A toy truck's three AA cells are changed from below, and children must not reach them without a tool. Datum: on the outer face, 0.25 mm behind the middle of the opening's front edge; y to the rear, z into the truck.

- Opening: 62.5 × 64.5 mm and 2 mm deep, with a ledge behind it.
- At the front edge, two openings 9 mm wide, at x ±16, let something hook over the chassis floor, whose inner face is at z 2.2.
- At x 0, y 59.5 there is an M3 thread from z 7.3. The bought screw has a 2.3 mm neck and a 6 mm clip, which must keep it on the cover when undone.
- Cells up to 14.5 mm across lie along x at y 15, 30.5 and 46. The largest reaches down to z 2.5.
- A notch at x 18 in the rear edge admits a fingernail.
- A hand may push with 70 N.
- Dry sand.
- 100,000 a year.

One screw is enough if the other edge hooks in. Two tabs, 8 mm wide, reach 3 mm past the front edge. Their undersides are at z 2.45, so they clear the chassis floor by 0.25 mm, and the door swings shut on them.

The plate is ABS, 62 × 64 × 2 mm. That fills the opening's depth with 0.25 mm of gap all round, but 0.4 mm across the tabs. The ledge backs its edges against a push.

At the rear, a 3.4 mm hole lets the M3 thread through but not the 6 mm clip, so the undone screw stays on the door.

Two ribs, 0.4 mm high, run under all three cells at x ±14. They limit the cells' drop and still leave 0.1 mm below the largest.

The mould parts at the outer face and under the tabs. The steel under each tab reaches back to the tab's neck, 0.1 mm behind the plate's outer edge at y 0, and an uncut edge would catch it by that much. So the plate's front edge is cut back across each tab, 8.1 mm wide, to y 0.15 at the outer face, sloping to y 0.11 at the tab's underside. The mould needs no slides.

The model, in OpenSCAD:

```openscad
// Battery door. Its origin is the middle of its outer front edge.

$fn = 96;

WALL = 2.2;
DRAFT = 1;
LEAST_DRAFT = 0.6;
CLEAR = 3.4;
CELL_GAP = 15.5;
BAY_Y = 156;
DOOR_T = 2;
BAY_SIZE_Y = 3 * CELL_GAP;
DOOR_SIZE = [62, 64];
DOOR_TABS = [-16, 16];
TAB_Z = WALL + 0.25;
DOOR_SCREW_Y = BAY_Y + 29;
DOOR_EDGE = BAY_Y - 30.5;
eps = 0.01;

// block of the given size at z = 0 that narrows upwards; its sides run on below z = 0 by "below"
module drafted_block(size, height, draft, below = 0) {
    top = [for (s = size) s - 2 * height * tan(draft)];
    bottom = [for (s = size) s + 2 * below * tan(draft)];
    translate([0, 0, height])
        mirror([0, 0, 1])
            linear_extrude(height + below, scale = [bottom[0] / top[0], bottom[1] / top[1]])
                square(top, center = true);
}

module tab() {
    translate([-4, 0, 0])
        rotate([90, 0, 90])
            linear_extrude(8)
                polygon([
                    [3, DOOR_T - eps], [3, DOOR_T], [2.5, 4], [-3, 4],
                    [-3, TAB_Z], [0.1, TAB_Z], [0.1, DOOR_T - eps]
                ]);
}

module door() {
    difference() {
        union() {
            translate([0, DOOR_SIZE[1] / 2, 0])
                drafted_block(DOOR_SIZE, DOOR_T, DRAFT);

            for (x = DOOR_TABS)
                translate([x, 0, 0])
                    tab();

            // ribs under the cells
            for (x = [-14, 14])
                translate([x, BAY_Y - DOOR_EDGE, DOOR_T])
                    drafted_block([1.2, BAY_SIZE_Y - 4], 0.4, LEAST_DRAFT, below = eps);
        }

        // lets the mould's steel under the tab leave by the outer face
        for (x = DOOR_TABS)
            translate([x, -2, 0])
                drafted_block([8.1, 4.3], TAB_Z, DRAFT, below = eps);

        // screw hole
        translate([0, DOOR_SCREW_Y - DOOR_EDGE, -eps])
            cylinder(h = DOOR_T + 2 * eps, d = CLEAR);
    }
}

door();
```
